A field cart has a flat deck for crates. This part closes the deck at each end, across the cart.

- Seven lengthwise deck tubes, 25 mm high, end against its inner face. They are centred at 0, 187.5, 298 and 452.5 mm to either side of the middle.
- It rests on two tubes that run the same way, one at each side, from 260 to 470 mm off the middle. They are 25 mm wide, flush with its outer face.
- Worst load: 500 N down at the middle of the 520 mm between these supports.
- At one end of the cart a relay hangs below it on two 4.2 mm tapping screws. They are 12 mm apart, centred 36 mm to one side of the middle and 13 mm in from the outer face.
- The cart must pass a 1,050 mm gate. It works in rain and mud.
- 120 a year.

The load bends this rail between its supports: 500 x 520 / 4 = 65,000 N mm. A 35 x 25 mm tube with 2 mm walls has a section modulus of about 1,730 mm3, so it sees 38 MPa. Welded 6063 keeps about 65 MPa beside the seam.

The 25 mm height makes the deck flush with the lengthwise tubes. The 35 mm width stands 10 mm past the supports below, which leaves a ledge for a fillet weld. At 940 mm long it ends level with the supports.

It is sawn from a hollow profile with a shallow flute, 9 mm wide and 0.7 deep, along its outer face. Two 3.3 mm holes go through the lower wall only, for the relay's screws. Both rails are drilled alike, so there is one part to saw and store.

The model, in FreeCAD:

```python
"""End rail. It lies along z, centred on the origin; its outer face is toward -x and its underside toward -y."""

import FreeCAD as App
import Part
from FreeCAD import Vector

DECK_W = 940
TUBE_WALL, TUBE_R = 2, 1
RAIL_W, RAIL_H = 35, 25
FLUTE_W, FLUTE_D = 9, 0.7
TAPPING_HOLE = 3.3  # for the 4.2 tapping screws
RELAY_X = -36
RELAY_SCREW_PITCH = 12
RELAY_SCREW_Y = 13
SIDES = (-1, 1)


def centred_box(w, h, length):
    return Part.makeBox(w, h, length, Vector(-w / 2, -h / 2, -length / 2))


def tube(w, h, length):
    outer = centred_box(w, h, length)
    corners = [e for e in outer.Edges if abs(e.Length - length) < 1e-6]
    outer = outer.makeFillet(TUBE_R, corners)
    return outer.cut(centred_box(w - 2 * TUBE_WALL, h - 2 * TUBE_WALL, length))


FLUTE = [(-RAIL_W / 2, FLUTE_W / 2), (FLUTE_D - RAIL_W / 2, FLUTE_W / 2 - FLUTE_D), (FLUTE_D - RAIL_W / 2, FLUTE_D - FLUTE_W / 2), (-RAIL_W / 2, -FLUTE_W / 2)]
points = [Vector(x, y, -DECK_W / 2) for x, y in FLUTE]
flute = Part.Face(Part.makePolygon(points + points[:1])).extrude(Vector(0, 0, DECK_W))

part = tube(RAIL_W, RAIL_H, DECK_W).cut(flute)
for way in SIDES:
    start = Vector(RELAY_SCREW_Y - RAIL_W / 2, -RAIL_H / 2, RELAY_X + way * RELAY_SCREW_PITCH / 2)
    part = part.cut(Part.makeCylinder(TAPPING_HOLE / 2, TUBE_WALL, start, Vector(0, 1, 0)))

result = part
Part.show(result)
```
